Design the side wall of a tracked carrier's welded hull. Positions are (x, z) in mm: x from the middle road wheel toward the rear, z from the ground.

The wall closes a folded tub whose outside runs through (-532, 371), (-532, 231), (-435, 134), (475, 134), (672, 331) and (672, 371), with 4 mm outside bend radii. A 30 mm drive shaft passes at (420, 207). Its flange bearing sits on the outside, with four M10 bolts on an 83 mm square. Track pull there reaches 2,020 N, acting 108 mm outboard; a 6 mm plate welded inside will share it.

Cooling air leaves through a 260 by 64 mm louvre centred at (169, 334). Its blades cover a length of 222 mm, and its M5 screws stand on 244 by 48 mm. Nobody can reach behind them.

The hull must keep out water and be coated after welding. We need 200 a year, left and right.

The wall must follow the tub exactly, so it is a flat laser-cut blank in S235, which welds and coats well. Its lower corners have the tub's 4 mm radius, leaving no gap to fill.

I make it 3 mm thick. That gives the louvre's M5 screws almost four threads, tapped straight into the sheet, so no nuts are needed behind. It would be thin for the track pull's moment of 2,020 N × 108 mm = 218 N m alone; the 6 mm plate behind stiffens it there.

The shaft hole is 50 mm, and the four bearing holes are 11 mm for M10.

The air outlet is three windows of 66 by 46 mm instead of one long slot. The 10 mm webs between them tie the sheet's upper edge to the rest. Together they span 218 mm, within the louvre's blades.

Flat and tapped right through, the same blank serves left and right.

CAD program (CadQuery, mm):

```python
"""Hull side."""

import cadquery as cq

SIDES = (-1, 1)  # either way from a hole pattern's middle, along x or z
CLEAR = {3: 3.4, 5: 5.5, 6: 6.6, 8: 9, 10: 11, 12: 13, 16: 17}  # clearance holes
SPROCKET_X, SPROCKET_Z = 420, 207
HULL_FLOOR = 134
HULL_TOP = 371
HULL_REAR, HULL_REAR_CREASE = 672, 331
HULL_FRONT, HULL_FRONT_CREASE = -532, 231
TUB_T, HULL_SIDE_T = 2, 3
FLOOR_FRONT, FLOOR_REAR = HULL_FRONT + HULL_FRONT_CREASE - HULL_FLOOR, HULL_REAR - HULL_REAR_CREASE + HULL_FLOOR  # 45 degree slopes
HULL_OUTLINE = [(HULL_FRONT, HULL_TOP), (HULL_FRONT, HULL_FRONT_CREASE), (FLOOR_FRONT, HULL_FLOOR), (FLOOR_REAR, HULL_FLOOR), (HULL_REAR, HULL_REAR_CREASE), (HULL_REAR, HULL_TOP)]
SHAFT_HOLE = 50
OUTLET_X, OUTLET_Z, OUTLETS, OUTLET_PITCH, OUTLET_W, OUTLET_H = 169, 334, 3, 76, 66, 46  # the cooling air leaves above the motors, under the deck's overhang
LOUVRE_HOLES = [(i * 122, j * 24) for i in SIDES for j in SIDES]
FLANGE_BEARING_UNIT_E = 83  # bolt spacing
BEARING_BOLTS = [(i * FLANGE_BEARING_UNIT_E / 2, j * FLANGE_BEARING_UNIT_E / 2) for i in SIDES for j in SIDES]

side = (
    cq.Workplane("XZ")
    .polyline(HULL_OUTLINE)
    .close()
    .extrude(HULL_SIDE_T / 2, both=True)
    .edges("|Y and (not >Z)")
    .fillet(2 * TUB_T)
)

bearing = (
    cq.Workplane("XZ", origin=(SPROCKET_X, 0, SPROCKET_Z))
    .circle(SHAFT_HOLE / 2)
    .pushPoints(BEARING_BOLTS)
    .circle(CLEAR[10] / 2)
    .extrude(HULL_SIDE_T, both=True)
)

outlets = (
    cq.Workplane("XZ", origin=(OUTLET_X, 0, OUTLET_Z))
    .rarray(OUTLET_PITCH, 1, OUTLETS, 1)
    .rect(OUTLET_W, OUTLET_H)
    .extrude(HULL_SIDE_T, both=True)
    .edges("|Y")
    .fillet(6)
)

louvre_holes = (
    cq.Workplane("XZ", origin=(OUTLET_X, 0, OUTLET_Z))
    .pushPoints(LOUVRE_HOLES)
    .circle(5 / 2)  # M5
    .extrude(HULL_SIDE_T, both=True)
)

result = side.cut(bearing).cut(outlets).cut(louvre_holes)
```
